A cart's folding tiller stands in a fork on top of the steering column. The hub joins the two, and must come off for service.

- Column: 40 mm outside, its top flush with the hub's. It has a seat for a 12 × 8 × 45 mm key, 5 mm deep, and a flat 1 mm deep at 90° to it. Both are centred 27.5 mm below the top.
- The control lead runs through the column's bore, so nothing may cross it.
- The fork's flat base is welded to the hub's upper face.
- Steering torque 130 N m; the operator also pulls the tiller over with about 130 N m.
- The hub stands in a 66 mm wide slot of the cover. A bearing begins 97 mm below the column's top.
- 200 a year; indoor use.

A cross pin would block the lead, so the torque goes through the key. It puts 130 / 0.02 = 6.5 kN on a flank of 33 × 3 mm, about 66 MPa. Two M8 set screws at mid-height hold the hub in place, one on the key and one on the column's flat, and neither enters the column's bore.

The hub is turned from S355 hollow bar, which welds well to the fork. It is 60 mm outside, 3 mm clear of the slot on each side. The wall is 10 mm, and 6.7 mm over the keyway. At 55 mm long it covers the whole key and spreads the pull on the tiller along the column. It ends 42 mm above the bearing.

The keyway is broached right through, 12 mm wide. A 1 mm chamfer at the bore's lower end starts the hub on the column. The bore is masked for powder coating.

CAD program (CadQuery, mm):

```python
"""Tiller hub. Its lower face is at z = 0, and the column's top at z = 55."""

import cadquery as cq

COLUMN_D = 40
TILLER_HUB = (60, 55)
COLUMN_KEY = (12, 8, 45)
HUB_KEYWAY_TO = COLUMN_D / 2 + 3.3
HUB_SCREW = (8, 8)

TILLER_HUB_INSIDE = [(COLUMN_D / 2 + 1, 0), (COLUMN_D / 2, 1), (COLUMN_D / 2, TILLER_HUB[1])]

hub = (
    cq.Workplane("XZ")
    .polyline([(TILLER_HUB[0] / 2, 0), (TILLER_HUB[0] / 2, TILLER_HUB[1]), *TILLER_HUB_INSIDE[::-1]])
    .close()
    .revolve(360, (0, 0, 0), (0, 1, 0))
)

keyway = cq.Workplane("XY").box(HUB_KEYWAY_TO, COLUMN_KEY[0], TILLER_HUB[1], centered=(False, True, False))

middle = (0, 0, TILLER_HUB[1] / 2)
screw_x = cq.Workplane("YZ", origin=middle).circle(HUB_SCREW[0] / 2).extrude(TILLER_HUB[0])
screw_y = cq.Workplane("XZ", origin=middle).circle(HUB_SCREW[0] / 2).extrude(-TILLER_HUB[0])

result = hub.cut(keyway).cut(screw_x).cut(screw_y)
```
